- Seat for a spraying drone's two batteries, in a recess in the top of its plastic tank.
- Datum: the centre of the recess's fixing pattern; y to the rear.
- Packs: 98 x 212 x 94 mm and 4.4 kg each, side by side and centred on the datum, on 4 mm foam pads. Straps hold them down. A foam block, 96 mm wide, 16 mm thick and 20 mm high, is glued to the seat ahead of them and stops them at the front. It is a separate part, so the model at the end leaves it out.
- They must not creep out to the rear in flight, yet come out that way by hand with a small lift. No bare metal may touch them.
- Tank: four M5 inserts at x = ±62, y = ±116, standing 1 mm proud. Moulding shrinkage shifts them by up to 1 %.
- The recess is 204 mm wide and open at the rear.
- Load: 260 N downward in a rough landing.
- Rain and spray must drain. 300 a year.

A flat seat with one stop at the rear is a sheet-metal job: laser-cut, one bend, anodised. I use 2 mm 5052-H32, which bends at a 2 mm inside radius and stands the wet.

The plate is 194 x 246 mm, so it drops into the recess with room at the sides. At the rear a tab 96 mm wide turns up to 14 mm above the plate. Its inner face stands 4.5 mm behind the packs, which leaves room for a foam pad. The packs already sit 4 mm up, so lifting them 10 mm brings them level with the top of the lip. Left bare, that metal edge would rub on every pack pulled out by hand, so I glue a plastic U-strip with 1 mm walls over all 96 mm of it. The 4 mm pad is stuck on over the strip and squeezed by 0.5 mm there, and the packs need a lift of just over 11 mm. Strip and pad are separate parts too, so the model leaves them out. Slits beside the tab keep the bend from tearing into the corners.

The inserts lie 132 mm from the centre, so 1 % is 1.3 mm. Holes of 8.5 mm give an M5 screw 1.75 mm each way, under wide washers.

The tab is only half as wide as the plate, so water runs off on both sides of it. Eighteen slanted slots save about 60 g. The webs between them are nearly 10 mm wide.

The model, in build123d:

```python
"""Battery plate."""

from functools import cache
from build123d import *

SIDES = (1, -1)
PLATE_T = 2
FLOAT_HOLE = 8.5
BATTERY_SIZE = (98, 212, 94)
TRAY_SIZE, TRAY_SCREW, LIP_W, LIP_H, LIP_BEND = (194, 246), (62, 116), 96, 14, 2
LIP_PAD = (LIP_W, LIP_H - LIP_BEND, 4)  # stuck on over the plastic U-strip that covers the lip's edge
LIP_Y = (BATTERY_SIZE[1] + 1) / 2 + LIP_PAD[2] - LIP_BEND  # where the lip's bend begins


def battery_plate_flat(tab):
    """The flat of the plate, with so much of the tab that is bent up behind the packs."""
    root = LIP_Y - PLATE_T
    with BuildSketch() as outline:
        RectangleRounded(*TRAY_SIZE, 10)
        with Locations((0, root)):
            Rectangle(LIP_W + 3 * PLATE_T, TRAY_SIZE[1], align=(Align.CENTER, Align.MIN), mode=Mode.SUBTRACT)
            Rectangle(LIP_W, PLATE_T + tab, align=(Align.CENTER, Align.MIN))
        with GridLocations(2 * TRAY_SCREW[0], 2 * TRAY_SCREW[1], 2, 2):
            Circle(FLOAT_HOLE / 2, mode=Mode.SUBTRACT)
        for side in SIDES:
            with Locations(*((side * 48, y) for y in range(-80, 81, 20))):
                SlotOverall(70, 9, rotation=side * 20, mode=Mode.SUBTRACT)
    return outline.sketch


@cache
def make_battery_plate():
    with BuildPart() as plate:
        extrude(battery_plate_flat(0), amount=PLATE_T)
        with BuildSketch(Plane.YZ):
            with Locations((LIP_Y, PLATE_T + LIP_BEND)):
                Circle(LIP_BEND + PLATE_T)
                Circle(LIP_BEND, mode=Mode.SUBTRACT)
                Rectangle(LIP_H, LIP_H, align=(Align.MIN, Align.MAX), mode=Mode.INTERSECT)
            with Locations((LIP_Y + LIP_BEND, PLATE_T + LIP_BEND)):
                Rectangle(PLATE_T, LIP_H - LIP_BEND, align=Align.MIN)
        extrude(amount=LIP_W / 2, both=True)
    return plate.part


result = make_battery_plate()
```
